The carriage of a linear slide has a table with an open channel along its top, through which a moving steel band passes. This part closes the channel against chips and fingers.

- The table's flat top is 113 × 55 mm with 3.5 mm corners, inside a bevel.
- The band's highest point is 0.9 mm below that top.
- The channel's opening is 96 mm long and 33 mm wide, and 52 mm wide from 32 mm off the centre to each end. Between the pads its walls are flush with their inner sides.
- Four tool pads, 20 × 9 mm with 1 mm corners, rise 4 mm from the top. They are centred on 40 mm along the travel by 42 mm across and must stay bare.
- Four M3 threads, 10 mm along by 42 mm across, about the same centre.
- A 0.8 mm switch flag goes on top under two of the screws. Button heads, 1.65 mm high, must stay below the pads' faces.
- Carries no load but a hand. Visible from above.
- 1,000 a year.

Height is the limit here. Of the 4 mm under the tool, the flag takes 0.8 mm and the screw heads 1.65 mm. A 0.8 mm sheet leaves 0.75 mm spare, and it needs no stiffening because the table's rim supports it all round.

Flat sheet with windows is laser work: 5052-H32, cut, tumbled and anodised black. The outline matches the table's flat top, 113 × 55 mm, so the bevel stays visible and no edge overhangs to catch a sleeve.

The four windows clear the pads by 0.4 mm on each side, enough that the plate drops on without touching the tool faces. This leaves a strip 1.6 mm wide outside each window, the most delicate place until the plate is screwed down. The screw holes are 3.4 mm. The underside stays flat, so the band keeps its full 0.9 mm.

The plate alone does not keep out fine chips. Along each pad's inner side the window's 0.4 mm play lies over the channel, a slit about 20 mm long through which chips can fall beside the band and get under it. These four slits are therefore filled with silicone sealant, level with the plate's top, once the plate is screwed down, and again whenever it has been off. It is a neutral-curing grade, because the acetic kind can corrode the metal around it. Before the plate is lifted, the sealant is cut through with a blade.

CAD program (CadQuery, mm):

```python
"""Table cap."""

import cadquery as cq

CLEAR = {2.5: 2.9, 3: 3.4, 4: 4.5}
TABLE_L, TABLE_W, TABLE_R, TABLE_BEVEL = 116, 58, 5, 1.5
PAD_L, PAD_W, PAD_R, PAD_PITCH = 20, 9, 1, (40, 42)
CAP_T, CAP_PLAY, CAP_SCREWS = 0.8, 0.4, (10, PAD_PITCH[1])  # the play on the pads' inner sides is filled with neutral-curing silicone at assembly
CAP_L, CAP_W, CAP_R = TABLE_L - 2 * TABLE_BEVEL, TABLE_W - 2 * TABLE_BEVEL, TABLE_R - TABLE_BEVEL


def grid(along, across):
    return [(x * along / 2, y * across / 2) for x, y in ((-1, -1), (1, -1), (1, 1), (-1, 1))]


pads = (
    cq.Workplane("XY")
    .pushPoints(grid(*PAD_PITCH))
    .rect(PAD_L + 2 * CAP_PLAY, PAD_W + 2 * CAP_PLAY)
    .extrude(CAP_T)
    .edges("|Z")
    .fillet(PAD_R + CAP_PLAY)
)

cap = (
    cq.Workplane("XY")
    .rect(CAP_L, CAP_W)
    .extrude(CAP_T)
    .edges("|Z")
    .fillet(CAP_R)
    .cut(pads)
    .faces(">Z")
    .workplane(origin=(0, 0, 0))
    .pushPoints(grid(*CAP_SCREWS))
    .hole(CLEAR[3])
)

result = cap
```
